This gear takes the waist motor's drive into a hollow reducer with a ratio of 36:1. It must turn at a third of the pinion's speed.

Datum is the end face of the reducer's input shaft, heights measured away from the reducer. The shaft is 90 mm outside, with six M5 threads, 11 mm deep, on a 76 mm circle. The reducer's case lies 5 mm behind the face. A fixed 58 mm tube passes through the middle. The pinion has 32 teeth of module 1.5 at 20°, on an axis 96 mm away, with teeth from −3 to +17. The room round the gear is 166 mm across, apart from the pinion's opening, and 32 mm high.

The waist's peak torque is 2,450 N m and its top speed 180°/s, so the gear sees 68 N m and 1,080 rpm. It runs in grease and reverses constantly. Backlash shows up at the robot's tool. We build 150 a year.

A third of the pinion's speed means 96 teeth, and (48 + 144) / 2 gives the 96 mm centre distance. The tip diameter is 147 mm, well inside the room.

At 68 N m the tooth force is 68 / 0.072 = 945 N, which is modest for an 18 mm face. Wear from constant reversing matters more, so I use 42CrMo4, hobbed and then induction hardened. Each tooth is thinned by only 0.08 mm, to keep the play at the tool small.

The teeth run from −2 to +16, so the pinion overlaps them by 1 mm at each end and small errors in height don't matter. A recess of 90.02 mm, 2 mm deep, slips over the input shaft and centres the gear. It is ground true with the teeth after hardening. Six 5.5 mm holes take the screws, which carry about 300 N each. The 60 mm bore clears the fixed tube by 1 mm a side.

The model, in CadQuery:

```python
"""Centre gear. z = 0 is the underside of the robot's base, and the brief's datum, the end face of the reducer's input shaft, lies at z = 180; +z points away from the reducer."""

import math
import cadquery as cq

LEAD_IN = 0.5
CLEAR = {3: 3.4, 4: 4.5, 5: 5.5, 6: 6.6, 8: 9, 10: 11, 12: 13.5, 16: 18}


def polar(r, angle):
    return r * math.cos(math.radians(angle)), r * math.sin(math.radians(angle))


J1_UNIT = {"back": 14, "out": 61, "bore": 60, "shaft": 90}  # hollow cycloidal, size 100C
J1_CARRIER = 100
RIM_Z = (J1_CARRIER + J1_UNIT["out"], 185)
GEAR_MODULE = 1.5
CENTRE_TEETH = 96
BACKLASH = 0.08
GEAR_Z = (178, 196)
COLLAR_H, COLLAR_PCD = 5, 76  # on the J1 reducer's input


def flank(teeth, module, radius, backlash):
    """Half the angle that an involute tooth takes at this radius."""
    involute, base = lambda a: math.tan(a) - a, teeth * module / 2 * math.cos(math.radians(20))
    return (math.pi / 2 - backlash / module) / teeth + involute(math.radians(20)) - involute(math.acos(min(base / radius, 1)))


def spur_teeth(teeth, start, end):
    pitch = teeth * GEAR_MODULE / 2
    root, tip = pitch - 1.25 * GEAR_MODULE, pitch + GEAR_MODULE

    def at(r, side, k):
        return polar(r, k * 360 / teeth + side * math.degrees(flank(teeth, GEAR_MODULE, r, BACKLASH)))

    profile = cq.Workplane("XY", origin=(0, 0, start)).moveTo(*at(root, -1, 0))
    for k in range(teeth):
        profile = (
            profile.threePointArc(at(pitch, -1, k), at(tip, -1, k))
            .lineTo(*at(tip, 1, k))
            .threePointArc(at(pitch, 1, k), at(root, 1, k))
        )
        if k < teeth - 1:
            profile = profile.lineTo(*at(root, -1, k + 1))
    return profile.close().extrude(end - start)


GEAR_BACK = RIM_Z[0] + J1_UNIT["back"] + COLLAR_H
TIP_R = GEAR_MODULE * (CENTRE_TEETH + 2) / 2
SEAT_R = (J1_UNIT["shaft"] + 0.02) / 2
BORE_R = J1_UNIT["bore"] / 2

# (radius, height) points of the turned blank, with its outer corners chamfered
blank = (
    cq.Workplane("XZ")
    .polyline([
        (TIP_R - LEAD_IN, GEAR_Z[0]),
        (TIP_R, GEAR_Z[0] + LEAD_IN),
        (TIP_R, GEAR_Z[1] - LEAD_IN),
        (TIP_R - LEAD_IN, GEAR_Z[1]),
        (BORE_R + LEAD_IN, GEAR_Z[1]),
        (BORE_R, GEAR_Z[1] - LEAD_IN),
        (BORE_R, GEAR_BACK + LEAD_IN),
        (BORE_R + LEAD_IN, GEAR_BACK),
        (SEAT_R, GEAR_BACK),
        (SEAT_R, GEAR_Z[0] + LEAD_IN),
        (SEAT_R + LEAD_IN, GEAR_Z[0]),
    ])
    .close()
    .revolve(360, (0, 0, 0), (0, 1, 0))
)

gear = blank.intersect(spur_teeth(CENTRE_TEETH, GEAR_Z[0] - 1, GEAR_Z[1] + 1))

screws = (
    cq.Workplane("XY", origin=(0, 0, GEAR_BACK - 1))
    .polarArray(COLLAR_PCD / 2, 30, 360, 6)
    .circle(CLEAR[5] / 2)
    .extrude(GEAR_Z[1] - GEAR_BACK + 1.5)
)

result = gear.cut(screws)
```
